A small DC motor drives a servo's gear train through this pinion, at up to 14,000 rpm and 5.5 mN·m at stall. Its shaft is 1.5 mm, with a straight knurl raised to 1.58 mm; heights from the motor's front face are 1.3 mm for the top of its nose, 3.6 mm for the shaft's end and 3.9 mm for the roof of a fixed 4.6 mm round chamber that is open on one side. Through that side it meets a brass wheel of 50 teeth, module 0.3, profile shift −0.4, lying from 2.35 to 3.26 mm high at 9.15 mm centres. Make 100,000 a year.

Module 0.3 at 9.15 mm centres leaves 11 teeth for the pinion. They take a profile shift of +0.4 against undercut, which brings the tips to 4.14 mm and leaves 0.23 mm to the chamber's wall.

The load is tiny: 5.5 mN·m / 1.65 mm = 3.3 N. Brass C360 carries that easily and cuts fast, so there is no case for steel here. It is turned from rod, drilled and hobbed.

The knurl does the holding. A plain drilled 1.5 mm bore is enough, because the raised ridges bite into the brass anywhere within the drill's tolerance. About 0.6 mm of metal stays between bore and tooth roots. A 0.15 mm lead-in starts it on the shaft.

At 2.1 mm long, it stands 0.2 mm above the motor's nose and ends level with the shaft. That is more than twice the wheel's thickness, which gives the knurl length to grip and lets the wheel float a little.

The part in CadQuery (millimetres):

```python
"""Motor pinion. z = 0 is its end toward the motor, 1.5 mm above the motor's front face."""

import math
import cadquery as cq

MESH_1 = (0.3, 11, 50, 9.15, 0.06)
PRESSURE_ANGLE, PINION_SHIFT, PINION_BACKLASH = 20, 0.4, 0.02
WHEEL_D_MAX = 17.4  # upper limit on a gear's tip diameter; this pinion is far below it


def involute(angle):
    return math.tan(angle) - angle


def pinion_cut(mesh):
    """Module, teeth, shift and backlash."""
    return mesh[0], mesh[1], PINION_SHIFT, PINION_BACKLASH


def tip_d(cut):
    return min(cut[0] * (cut[1] + 2 + 2 * cut[2]), WHEEL_D_MAX)


FINE_LEAD_IN = 0.15  # the finer one where the wall or the length has no room for more
MOTOR_PINION_L = 2.1
MOTOR_PINION_BORE = 1.5


def teeth(z, cut):
    """Involute teeth at height z, the first one on +X."""
    module, count, shift, backlash = cut
    pitch_r, alpha = module * count / 2, math.radians(PRESSURE_ANGLE)
    base_r, tip_r, root_r = pitch_r * math.cos(alpha), tip_d(cut) / 2, pitch_r - module * (1.25 - shift)
    thick = module * (math.pi / 2 + 2 * shift * math.tan(alpha)) - backlash

    def flank(r, tooth, side):
        roll = math.acos(min(base_r / r, 1))
        a = 2 * math.pi * tooth / count + side * (thick / 2 / pitch_r + involute(alpha) - involute(roll))
        return r * math.cos(a), r * math.sin(a)

    start_r = max(base_r, root_r)
    middle_r = (start_r + tip_r) / 2
    plan = cq.Workplane("XY", origin=(0, 0, z)).moveTo(*flank(root_r, 0, -1))
    for k in range(count):
        if start_r > root_r:
            plan = plan.lineTo(*flank(start_r, k, -1))
        plan = (
            plan.threePointArc(flank(middle_r, k, -1), flank(tip_r, k, -1))
            .threePointArc(flank(tip_r, k, 0), flank(tip_r, k, 1))
            .threePointArc(flank(middle_r, k, 1), flank(start_r, k, 1))
        )
        if start_r > root_r:
            plan = plan.lineTo(*flank(root_r, k, 1))
        plan = plan.threePointArc(flank(root_r, k + 0.5, 0), flank(root_r, k + 1, -1))
    return plan.close()


mesh = MESH_1
length = MOTOR_PINION_L
bore = MOTOR_PINION_BORE
lead = FINE_LEAD_IN

result = (
    teeth(0, pinion_cut(mesh))
    .extrude(length)
    .faces("<Z")
    .workplane(origin=(0, 0, 0))
    .cskHole(bore, bore + 2 * lead, 90)
)
```
